- The large gear of a stepped planet in a wheelchair hub; three per hub, 18,000 a year, all alike.
- Sun: module 1, 12 teeth with a profile shift of +0.4, 36 mm away. Ratio 5 to 1.
- Its two sister wheels turn in the same plane, their centres 62.35 mm away.
- Pinion: 18 teeth of module 1, turned down to 19 mm diameter over 8 mm as a spline up to a shoulder. The wheel is bonded on in a timing jig.
- The wheel's teeth must stand at a fixed angle to the pinion's, and the fitter must be able to set all three planets alike.
- Axial room for the wheel: 8 mm, between the shoulder and a thrust washer 20 mm across.
- Load: 211 N at the teeth when the brake holds the chair.
- Greased for life. The hub must be light.

Five to one against 12 teeth asks for 60. A shift of −0.4 balances the sun's and brings the tip diameter to 61.2 mm, 1.15 mm clear of the next wheel.

Over 8 mm of face, 211 N gives about 75 MPa at the tooth's root, which the negative shift thins to 2 mm. Acetal yields at 65 to 70, and these teeth hold a parked chair. I use quenched and tempered 42CrMo4, which can be hobbed as it is and needs no hardening afterwards.

The bore is broached to fit the pinion's own teeth, with 0.06 mm of play for the bond. That play would let the wheel's teeth stray by 0.2 mm, so the timing jig holds them until the bond has cured. Only every third of the 18 spline positions gives the right tooth angle. So a spline groove and a tooth gap lie on the same radius, and a 3 mm hole marks it. The fitter turns all three marks away from the sun.

Six 12 mm holes take 43 g out of each wheel and leave 3.3 mm of rim under the teeth.

The part in build123d (millimetres):

```python
"""Planet wheel. Steel, because the brake holds the chair through its teeth. The small hole is the timing mark: it points away from the sun."""

from math import acos, cos, radians, sin, tan
from build123d import *

MODULE = 1
WHEEL_TEETH = 60
PINION_TEETH = 18
SUN_SHIFT = 0.4  # the wheels have as much the other way
BACKLASH = 0.05
ROOT_FILLET = 0.38
WHEEL_WIDTH = 8
WHEEL_HOLE_R, WHEEL_HOLE_D, TIMING_R, TIMING_HOLE_D = 19, 12, 22, 3
SPLINE_D, SPLINE_BORE, SPLINE_PLAY = 19, 16.3, 0.06
CUT = Mode.SUBTRACT


def polar(r, angle):
    return (r * cos(radians(angle)), r * sin(radians(angle)))


def circle_of(r, count, start=0):
    return [polar(r, start + 360 * k / count) for k in range(count)]


WHEEL_HOLES = circle_of(WHEEL_HOLE_R, 6, 30)
TIMING_HOLE = [(TIMING_R, 0)]
CENTRE = [(0, 0)]


def outline(points, plane=Plane.XY):
    """A sketch through points (u, v), or (u, v, radius) for a rounded corner."""
    with BuildSketch(plane) as sketch:
        with BuildLine():
            Polyline([p[:2] for p in points], close=True)
        make_face()
        for p in points:
            if len(p) == 3:
                fillet(sketch.vertices().sort_by_distance(p[:2])[0], p[2])
    return sketch.sketch


def spin(points, mode=Mode.ADD):
    """Revolves a half section of (r, z) points about z."""
    revolve(outline(points, Plane.XZ), Axis.Z, mode=mode)


def bosses(places, points, mode=Mode.ADD):
    """Round features at places, from their flank of (r, z) points."""
    with BuildPart(mode=Mode.PRIVATE) as feature:
        spin([(0, points[0][1]), *(p for p in points if p[0]), (0, points[-1][1])])
    with Locations(*places):
        add(feature.part, mode=mode)


def holes(places, d, z0, z1):
    bosses(places, [(d / 2, z0), (d / 2, z1)], CUT)


def tooth_flank(teeth, thickness, root, tip):
    """(radius, half angle) along a 20 degree involute, for a tooth of that thickness on the pitch circle."""
    pitch_r, pressure = MODULE * teeth / 2, radians(20)
    base = pitch_r * cos(pressure)
    start = max(base, root)
    half = lambda r: (thickness / (2 * pitch_r) + tan(pressure) - pressure - tan(acos(base / r)) + acos(base / r)) / radians(1)
    return [(root, half(start))] * (root < base) + [(r, half(r)) for r in (start, start + 0.45 * (tip - start), tip)]


def toothed(teeth, flank, phase=0, root_fillet=0):
    """A gear's outline, with a tooth at the angle phase."""
    step = 360 / teeth
    with BuildSketch() as sketch:
        with BuildLine():
            for k in range(teeth):
                middle = phase + k * step
                for side in (-1, 1):
                    points = [polar(r, middle + side * a) for r, a in flank]
                    ThreePointArc(*points[-3:])
                    if len(points) == 4:
                        Line(*points[:2])
                (root, foot), (tip, crest) = flank[0], flank[-1]
                ThreePointArc(polar(tip, middle - crest), polar(tip, middle), polar(tip, middle + crest))
                ThreePointArc(polar(root, middle + foot), polar(root, middle + step / 2), polar(root, middle + step - foot))
        make_face()
        if root_fillet:
            fillet([v for v in sketch.vertices() if Vector(v).length < root + 0.01], root_fillet)
    return sketch.sketch


def tip_d(teeth, shift=0):
    return MODULE * (teeth + 2 + 2 * shift)


def spur(teeth, shift=0, phase=0):
    thickness = MODULE * (radians(90) + 2 * shift * tan(radians(20))) - BACKLASH
    tip = tip_d(teeth, shift) / 2
    return toothed(teeth, tooth_flank(teeth, thickness, tip - 2.25 * MODULE, tip), phase, ROOT_FILLET)


SPLINE_GAP = tooth_flank(PINION_TEETH, MODULE * radians(90) - BACKLASH + SPLINE_PLAY, SPLINE_BORE / 2, (SPLINE_D + SPLINE_PLAY) / 2)

with BuildPart() as wheel:
    extrude(spur(WHEEL_TEETH, -SUN_SHIFT, 180 / WHEEL_TEETH), WHEEL_WIDTH)
    extrude(toothed(PINION_TEETH, SPLINE_GAP), WHEEL_WIDTH, mode=CUT)
    bosses(CENTRE, [(SPLINE_BORE / 2 + 1, -0.5), (SPLINE_BORE / 2 - 0.5, 1)], CUT)
    holes(WHEEL_HOLES, WHEEL_HOLE_D, -1, WHEEL_WIDTH + 1)
    holes(TIMING_HOLE, TIMING_HOLE_D, -1, WHEEL_WIDTH + 1)

result = wheel.part
```
